In a walking robot's ankle, this block joins shin and foot so that the foot can pitch and roll about one point. Datum: that point, x forward, y left, z up.

- Shin: two ears with bushes of 10 mm bore on the y axis; 24.1 mm between the bushes' flanges.
- Foot: two ears with the same bushes on the x axis; 44.1 mm between the flanges.
- Pins to be used: parallel pins 10 m6, one 40 mm long across and two 24 mm long fore and aft. They turn in the bushes and must stay fast in this part.
- Motion: 39° each way in pitch, 15° in roll. The shin's fork closes 34 mm above the centre.
- Load: 610 N of weight plus 3.1 kN from the rods that pull the heel up, so 3.7 kN downward, reversing at every step.
- Indoors, no regular greasing. 100 a year.

Both axes must cross at one point, so the pins cannot all run through. The pitch pin passes right across. Each roll pin stops 7 mm from the centre, 2 mm short of the pitch pin, and sits 15 mm deep in the block.

The block is 44 × 24 mm to run between the bush flanges with 0.05 mm at each side. I make it 22 mm high, which leaves 6 mm of steel above and below each bore. Its corners sweep a radius of under 25 mm, well below the fork's roof at 34.

The bores are 9.98 mm, so that the m6 pins press in and need no other lock. Those fits see a load that reverses at every step, so I use 42CrMo4 rather than aluminium. Half of 3.7 kN on a roll pin, 5 mm out from the block, bends it at 9,200 / 98 = 94 MPa. The block is milled, with 2 mm radii on the four edges that run across, and blackened.

The part in CadQuery (millimetres):

```python
"""Ankle cross."""

import cadquery as cq

PRESS = 0.02  # under an m6 pin that is pressed into metal
CROSS = (44, 24, 22)
ANKLE_PIN = 10

length, width, height = CROSS
result = (
    cq.Workplane("XY")
    .box(length, width, height)
    .edges("|Y")
    .fillet(2)
    .faces(">Y")
    .workplane(origin=(0, 0, 0))
    .hole(ANKLE_PIN - PRESS)
    .faces(">X")
    .workplane(origin=(0, 0, 0))
    .hole(ANKLE_PIN - PRESS)
)
```
